- Job: closes one side of a drone's hub against dust and fingers. It carries no flight load.
- It stands between a floor plate and a roof plate whose facing sides are 32 mm apart.
- Both plates have two slots for it, 36 mm between centres, 1.8 mm wide and 13.8 mm long over their round ends. The floor is 3 mm thick and the roof 1.5 mm.
- Arm brackets at each side leave 71 mm between them.
- The roof is lowered on last and must close on its own pillars, never on this part.
- Outdoors, 0 to 40 °C. Two in each drone, 400 a year.

The slots can hold this panel without a single screw, so it is a flat piece with two tabs on each long edge. I rout it from 1.5 mm phenolic laminate, which slides into a 1.8 mm slot.

The body is 31.7 mm high in a 32 mm gap. The 0.3 mm of play makes sure that the roof lands on its pillars. At 70 mm wide it leaves 0.5 mm to the bracket on each side.

The tabs are 12 mm wide, which fits the straight part of the slots. Over the tabs the panel is 35 mm high, so they enter the plates by about 1.5 mm and don't stand out of the roof. A router leaves a radius in an inside corner, and that would hold the panel off the plate. A 2.2 mm relief beside each tab removes it.

CAD program (CadQuery, mm):

```python
"""Side panel."""

import cadquery as cq

HUB_GAP = 32
SHEET_T = 1.5
PANEL_W = 70
PANEL_PLAY = 0.3
TAB_W = 12
TAB_PITCH = 36
TAB_RELIEF = 2.2
PORT_D, PORT_OFFSET = 6.5, 18
port = False

height = HUB_GAP - PANEL_PLAY
tab_length = (HUB_GAP + 2 * SHEET_T - height) / 2
relief_pitch = TAB_W + TAB_RELIEF

reliefs = (
    cq.Workplane("XY")
    .pushPoints([
        (tab_x + side * relief_pitch / 2, y)
        for tab_x in (-TAB_PITCH / 2, TAB_PITCH / 2)
        for side in (-1, 1)
        for y in (-height / 2, height / 2)
    ])
    .circle(TAB_RELIEF / 2)
    .extrude(SHEET_T)
)
tabs = (
    cq.Workplane("XY")
    .rarray(TAB_PITCH, height + tab_length, 2, 2)
    .rect(TAB_W, tab_length)
    .extrude(SHEET_T)
)
panel = (
    cq.Workplane("XY")
    .rect(PANEL_W, height)
    .extrude(SHEET_T)
    .cut(reliefs)
    .union(tabs)
)
if port:
    panel = panel.cut(
        cq.Workplane("XY")
        .center(PORT_OFFSET, 0)
        .circle(PORT_D / 2)  # SMA bulkhead, 1/4-36
        .extrude(SHEET_T)
    )

result = panel
```
